This part carries the power electronics in the backpack of a leg suit and closes the open front of their cover. Positions are (distance to the wearer's left of the centre line, height above the suit's hinge axis), in mm.

- Cover rim: heights 103 to 318, 126 wide at the bottom and 134 at the top; M3 screws at (±55, 111) and (±55, 310).
- Two uprights behind it: M4 screws at (±24, 130) and (±24, 312).
- Power board, M3 at (±50, 125) and (±50, 179). Two drive boards, M3 at (±6 and ±56, 219 and 297). The boards' near faces lie 24 mm behind this part's front.
- Brake resistor, M3 at (10.7, 130.2) and (-10.7, 169.9). It sheds up to 83 W in pulses and needs a heat path.
- A strap across the front, held at (±50, 214).
- Cable ties at (0, 262), (±42, 140) and (±42, 262).
- Ten a year.

Everything here mounts on one plane, so a flat laser-cut sheet does the whole job, and its outline simply follows the cover's rim. Aluminium spreads the resistor's heat, which a printed plastic tray would not. 5052-H32 is soft enough for press-in steel hardware, so no thread has to be cut in a 2.28 mm sheet.

The hole sizes follow from that:

- 4.2 mm for the twelve board standoffs and the two clinch nuts under the resistor;
- 3.4 mm for the cover's screws and 4.5 mm for those of the uprights;
- 4.1 mm for the strap's two rivets;
- five pairs of 4 mm holes, 10 mm apart, through which cable ties loop.

The lower corners are rounded to 10 mm and the upper ones to 6. The plate is tumbled to take off the burrs, then anodised black.

The model, in FreeCAD:

```python
"""Lower plate. x points forward, y to the wearer's left and z up."""

import FreeCAD as App
import Part
from FreeCAD import Vector

CLEAR = {2: 2.2, 2.5: 2.7, 3: 3.4, 4: 4.5, 5: 5.5, 6: 6.6}
SHEET = 2.28
SPINE_X = -4
SPINE_Y = 24
PLATE_SCREW_Z = (130, 312, 368, 454)
LOWER_Z, LOWER_HALF = (103, 318), (63, 67)
COVER_R = 10
LOWER_BOSSES = [(y, z) for y in (-55, 55) for z in (111, 310)]
RESISTOR_Z = 150
RESISTOR_HOLES = [(-10.7, -19.85), (10.7, 19.85)]
CLINCH = {3: (4.2, 6.3, 1.5), 4: (5.4, 7.9, 2)}  # self-clinching nuts: shank, body, height
STANDOFF_D = 4.2
POWER_HOLES = [(x, y) for x in (-50, 50) for y in (-27, 27)]
POWER_AT = [(0, 152)]
DRIVE_HOLES = [(x, y) for x in (-25, 25) for y in (-39, 39)]
DRIVE_AT = [(31, 258), (-31, 258)]
LOOM_Y = 42
LOOM_TIE_Z = (140, 262)
CROSS_STRAP_Z = 214


def about(half, middle=0):
    return middle - half, middle + half


def discs(d, spots):
    """Cylinders along x through the sheet, at (y, z) spots."""
    return [Part.makeCylinder(d / 2, SHEET + 2, Vector(SPINE_X - 1, y, z), Vector(1, 0, 0)) for y, z in spots]


def board_posts(middles, holes):
    return [(y - u, z + v) for y, z in middles for u, v in holes]


LOWER_POSTS = board_posts(POWER_AT, POWER_HOLES) + board_posts(DRIVE_AT, DRIVE_HOLES)
PLATE_SCREWS = [(y, z) for z in PLATE_SCREW_Z for y in about(SPINE_Y)]
RESISTOR_NUTS = board_posts([(0, RESISTOR_Z)], RESISTOR_HOLES)
CROSS_RIVETS = [(y, CROSS_STRAP_Z) for y in about(50)]
TIE_HOLES = [(y, z) for middle, z in [(0, LOOM_TIE_Z[1]), *[(y, z) for y in about(LOOM_Y) for z in LOOM_TIE_Z]] for y in about(5, middle)]


def lower_plate():
    (z0, z1), (w0, w1) = LOWER_Z, LOWER_HALF
    corners = [(-w0, z0), (w0, z0), (w1, z1), (-w1, z1), (-w0, z0)]
    web = Part.Face(Part.makePolygon([Vector(SPINE_X, y, z) for y, z in corners]))
    plate = web.extrude(Vector(SHEET, 0, 0))
    for z, r in ((z0, COVER_R), (z1, 6)):
        edges = [e for e in plate.Edges if abs(e.Length - SHEET) < 0.001 and abs(e.CenterOfMass.z - z) < 0.001]
        plate = plate.makeFillet(r, edges)
    holes = []
    for d, spots in ((CLEAR[3], LOWER_BOSSES), (STANDOFF_D, LOWER_POSTS), (CLEAR[4], PLATE_SCREWS[:4]), (4.1, CROSS_RIVETS), (4, TIE_HOLES), (CLINCH[3][0], RESISTOR_NUTS)):
        holes += discs(d, spots)
    return plate.cut(holes)


result = lower_plate()
Part.show(result)
```
